A toy quadcopter needs a rotor that turns anticlockwise seen from above and gives 12 g of thrust at 38,000 rpm. Its motor delivers 0.5 mN·m then, and 1.2 mN·m at its limit. The rotor hangs under the motor.

Measured down from the motor's front face, the 0.8 mm shaft ends at 4.5 mm, the motor's bush ends at 0.5 mm, and the holder's floor, with a 3.2 mm hole, ends at 1 mm. The ground is at 18 mm. The next shaft is 41.6 mm away and carries a rotor of equal size. On one side the pod hangs down to 3.2 mm, as near as 12 mm to the shaft. Below it, pod and cage bars leave 20 mm free round the shaft down to 9.9 mm; further down the cage closes in to 11.7 mm.

It goes on by hand force, without glue, and will hit curtains and fingers. Two of the four rotors turn the other way, so the assembler must be able to tell them apart; this one's arm carries two pips. Make 400,000 a year.

Because the rotor hangs below its motor, lift pushes it up the shaft and a plain press fit will hold. I mould it in PA6, which is tough enough for the hub to stretch and the blades to take knocks.

The bore is 0.84 mm with three flats on 0.72 mm. The flats grip the 0.8 mm shaft and give into the room between them. The bore is 3.4 mm deep, and its floor meets the shaft's end, which sets the blades' height. The hub's top then stays 0.6 mm clear of the motor's bush.

Three blades on a 37 mm disc leave 41.6 - 37 = 4.6 mm to the next rotor. Pitch is 22 mm, with the root held to 34 degrees. Blades are 7.5 mm wide at most, 0.7 mm thick in the middle and thinner toward the edges. Two short ribs stiffen each root. Two pips under each blade match the arm. Thrust has to be measured.

The model, in CadQuery:

```python
"""Propeller CCW. Heights are above the ground, with the shaft on the Z axis and the motor's front face at z = 18."""

import math
import cadquery as cq

WALL = 1
CUP_BOTTOM_Z = 17
PIP_D, PIP_HIGH, PIP_PITCH, PIPS = 0.8, 0.25, 1.4, 2  # one pip under a clockwise propeller and its arm, two under the others
BLADE_PIP_AT = 6
PROP_R, BLADES, PROP_Z, PROP_PITCH, ROOT_ANGLE = 18.5, 3, 10.1, 22, 34
BLADE_PLAN = [(1, 1.05), (4, 1.85), (7, 2.85), (10, 3.55), (12.5, 3.75), (15.3, 3.35), (17.3, 2.3)]  # (radius, half width)
BLADE_THICK, BLADE_EDGE, BLADE_CAMBER = 0.7, 0.42, 0.05
ROOT_RIB_ACROSS, ROOT_RIB_WIDE, ROOT_RIB_HIGH, ROOT_RIB_TO = 0.5, 0.4, 0.6, 5
HUB_D, HUB_TOP_D, HUB_Z, HUB_TOP_Z = 3.2, 2.2, 8.3, 16.9
HUB_BORE_D, HUB_FLATS_D, HUB_MOUTH_D = 0.84, 0.72, 1.15  # three flats grip a 0.8 shaft, and give into the room between them
SHAFT_OUT = 4.5
MOTOR_FACE_Z = CUP_BOTTOM_Z + WALL


def slope(degrees):
    return math.tan(math.radians(degrees))


def pin(at, diameter, root_z, tip_z, draft=0.5):
    """A round that hangs from its root, with that diameter there, drafted toward its tip."""
    high = root_z - tip_z
    root, tip = diameter / 2, diameter / 2 - high * slope(draft)
    return cq.Workplane(obj=cq.Solid.makeCone(tip, root, high, pnt=cq.Vector(*at, tip_z)))


def blade_stations():
    """(radius, half width) of the sheet that a blade's plan is cut from."""
    widest = max(BLADE_PLAN, key=lambda row: row[1])
    rows = [row for row in BLADE_PLAN if row[0] <= widest[0]] + [(r, widest[1]) for r in (widest[0] + 3, PROP_R + 0.3)]
    return [(r, half + 0.3) for r, half in rows]


def camber_line(radius, half):
    """Trailing edge, middle and leading edge (across, height) of an anticlockwise blade: the higher edge leads."""
    rise = half * min(PROP_PITCH / (2 * math.pi * radius), slope(ROOT_ANGLE))
    return (-half, PROP_Z - rise), (0, PROP_Z + 2 * half * BLADE_CAMBER), (half, PROP_Z + rise)


def blade_section(radius, half):
    line = camber_line(radius, half)
    tall = math.hypot(1, (line[2][1] - line[0][1]) / (2 * half))
    upper, lower = [
        [(y, z + side * tall * thick / 2) for (y, z), thick in zip(line, (BLADE_EDGE, BLADE_THICK, BLADE_EDGE))]
        for side in (1, -1)
    ]
    return (
        cq.Workplane("YZ", origin=(radius, 0, 0))
        .moveTo(*upper[0])
        .threePointArc(upper[1], upper[2])
        .lineTo(*lower[2])
        .threePointArc(lower[1], lower[0])
        .close()
        .val()
    )


def blade():
    sheet = cq.Solid.makeLoft([blade_section(radius, half) for radius, half in blade_stations()])
    edge = [(r, -half) for r, half in BLADE_PLAN] + [(PROP_R, 0)] + BLADE_PLAN[::-1]
    plan = cq.Workplane("XY").lineTo(*edge[0]).spline(edge[1:], includeCurrent=True).close().extrude(HUB_TOP_Z)
    wing = cq.Workplane(obj=sheet).intersect(plan)
    # Two ribs on the root run out into the upper face
    for across in (ROOT_RIB_ACROSS, -ROOT_RIB_ACROSS):
        middle_z = PROP_Z + across * slope(ROOT_ANGLE)
        rib = (
            cq.Workplane("XZ", origin=(0, across, 0))
            .polyline([
                (1, middle_z),
                (ROOT_RIB_TO, middle_z + 0.2),
                (ROOT_RIB_TO, middle_z + 0.45),
                (1, middle_z + BLADE_THICK / 2 + ROOT_RIB_HIGH),
            ])
            .close()
            .extrude(ROOT_RIB_WIDE / 2, both=True)
        )
        wing = wing.union(rib)
    return wing


def blade_pips():
    """The mark of a rotor's hand: a row of pips along +X that stand down from a blade."""
    middle_z = camber_line(BLADE_PIP_AT, BLADE_PLAN[2][1])[1][1]
    face_z = middle_z - BLADE_THICK / 2 - 0.1
    return [pin((BLADE_PIP_AT + k * PIP_PITCH, 0), PIP_D, middle_z, face_z - PIP_HIGH, 5) for k in range(PIPS)]


def hub():
    waist_z = 2 * PROP_Z - HUB_Z
    body = (
        cq.Workplane("XZ")
        .polyline([
            (0, HUB_Z),
            (HUB_D / 2 - 0.05, HUB_Z),
            (HUB_D / 2, PROP_Z),
            (HUB_D / 2 - 0.05, waist_z),
            (HUB_TOP_D / 2, HUB_TOP_Z),
            (HUB_MOUTH_D / 2, HUB_TOP_Z),
            (0, HUB_TOP_Z - HUB_MOUTH_D / 2 / slope(30)),
        ])
        .close()
        .revolve(360, (0, 0, 0), (0, 1, 0))
        .faces("<Z")
        .edges()
        .fillet(0.5)
    )
    floor = cq.Workplane("XY", origin=(0, 0, MOTOR_FACE_Z - SHAFT_OUT))  # the shaft's end stops on the bore's floor
    flats = floor.polygon(3, HUB_FLATS_D / math.cos(math.pi / 3)).extrude(SHAFT_OUT)
    bore = floor.circle(HUB_BORE_D / 2).extrude(SHAFT_OUT, combine=False).intersect(flats)
    return body.cut(bore)


def make_propeller_ccw():
    propeller = hub()
    parts = [blade(), *blade_pips()]
    for part in parts:
        for k in range(BLADES):
            propeller = propeller.union(part.rotate((0, 0, 0), (0, 0, 1), 360 / BLADES * k))
    return propeller


result = make_propeller_ccw()
```
